Pipette users pick the working mode with a wheel on top of the handle, in gloves, while a smaller knob in its middle sets the volume. Design the wheel. Heights are from the encoder's mounting face, on the common axis, in mm.

The cap's top is at 2.5. An 11 mm hexagon nut reaches 4.5 and a fixed Ø9 bush reaches 5. The shaft to grip is Ø6 with a flat 2.5 from its axis, free from 5 to 9. A Ø3.5 inner shaft turns and slides through it and carries the knob: Ø12.4, foot at 11.3, pressed down by 0.5 in use.

The encoder's detents take 10 N mm, 20 to a turn. The wheel must not rub on cap, nut or knob, and must stay put without play. Indoor use, ethanol wipes. We build 20,000 a year.

At Ø21.6 narrowing to Ø18.6, a fingertip needs only about 1 N to overcome a 10 N mm detent. Ten V notches give gloves a hold. They deepen upward and run out at the foot, so the outside leaves the mould in a straight pull. The part is injection moulded in ABS.

It starts at height 3, which leaves 0.5 over the cap. The underside is cored out to clear the nut and thin the walls. Between the notches this leaves 1.5 to 1.9 in the web and skirt, but up to 3.1 in the rim round the recess: look for sink marks there on the first mouldings. The hub begins at 5.4, so it misses the fixed bush by 0.4.

The flatted bore has 0.1 play and two crush ribs that press the shaft against its flat. This takes up tolerance without a screw or glue.

A recess of Ø13.2 at the top takes the knob's foot, with 0.4 around it and 0.7 left below when the knob is pressed. A Ø4.1 hole lets the inner shaft through.

CAD program (FreeCAD, mm):

```python
"""Function wheel. Its foot is at z = 0, which is height 3 over the encoder's mounting face."""

import FreeCAD as App
import Part
from FreeCAD import Vector

BUSH_H = 5
OUTER_SHAFT_D, OUTER_FLAT, OUTER_SHAFT_TOP = 6, 2.5, 9
INNER_SHAFT_D = 3.5
PRESS, BORE_PLAY, RIB_GRIP, RIB_D = 0.5, 0.1, 0.15, 0.45
WHEEL_Z, WHEEL_H, WHEEL_D, WHEEL_TOP_D, WHEEL_NOTCHES = 3, 9.6, 21.6, 18.6, 10
KNOB_Z = 11.3
KNOB_D = 12.4


def turned(*outline):
    """An outline of (radius, z), revolved about Z."""
    points = [Vector(x, 0, z) for x, z in outline]
    face = Part.Face(Part.makePolygon(points + points[:1]))
    return face.revolve(Vector(0, 0, 0), Vector(0, 0, 1), 360)


def flatted(d, flat, z0, z1):
    """A shaft with a flat, or its bore."""
    shaft = Part.makeCylinder(d / 2, z1 - z0, Vector(0, 0, z0))
    return shaft.cut(Part.makeBox(2 * d, d, z1 - z0 + 2, Vector(-d, flat, z0 - 1)))


def ribbed_bore(d, flat, deep):
    """The wheel's bore: two crush ribs press the shaft against the flat."""
    bore = flatted(d + BORE_PLAY, flat, 0, deep)
    rib = Part.makeCylinder(RIB_D / 2, 0.7 * deep, Vector((d + RIB_D) / 2 - RIB_GRIP, 0, 0.3 * deep))
    return bore.cut([rib.rotated(Vector(0, 0, 0), Vector(0, 0, 1), angle) for angle in (-135, -45)])


r, top, recess = WHEEL_D / 2, WHEEL_TOP_D / 2, KNOB_D / 2 + 0.4
floor, hub = KNOB_Z - WHEEL_Z - PRESS - 0.7, BUSH_H - WHEEL_Z + 0.4
wheel = turned((0, hub), (4.3, hub), (4.4, floor - 1.5), (top - 1.3, floor - 1.5), (r - 1.7, 0), (r, 0), (top, WHEEL_H), (recess + 0.1, WHEEL_H), (recess, floor), (0, floor))
rim = [e for e in wheel.Edges
       if isinstance(e.Curve, Part.Circle)
       and abs(e.Curve.Center.z - WHEEL_H) < 1e-4
       and abs(e.Curve.Radius - top) < 1e-4]
wheel = wheel.makeFillet(1.8, rim)

# a V that runs out at the foot
sections = []
for z, deep in ((0.3, r + 0.05), (WHEEL_H + 0.2, top - 1.5)):
    sections.append(Part.makePolygon([
        Vector(deep, 0.2, z),
        Vector(deep, -0.2, z),
        Vector(deep + 3, -2.4, z),
        Vector(deep + 3, 2.4, z),
        Vector(deep, 0.2, z),
    ]))
notch = Part.makeLoft(sections, True)
for i in range(WHEEL_NOTCHES):
    wheel = wheel.cut(notch.rotated(Vector(0, 0, 0), Vector(0, 0, 1), -83 + i * 360 / WHEEL_NOTCHES))

wheel = wheel.cut(ribbed_bore(OUTER_SHAFT_D, OUTER_FLAT, OUTER_SHAFT_TOP - WHEEL_Z))
wheel = wheel.cut(Part.makeCylinder(INNER_SHAFT_D / 2 + 0.3, WHEEL_H))

result = wheel.removeSplitter()
Part.show(result)
```
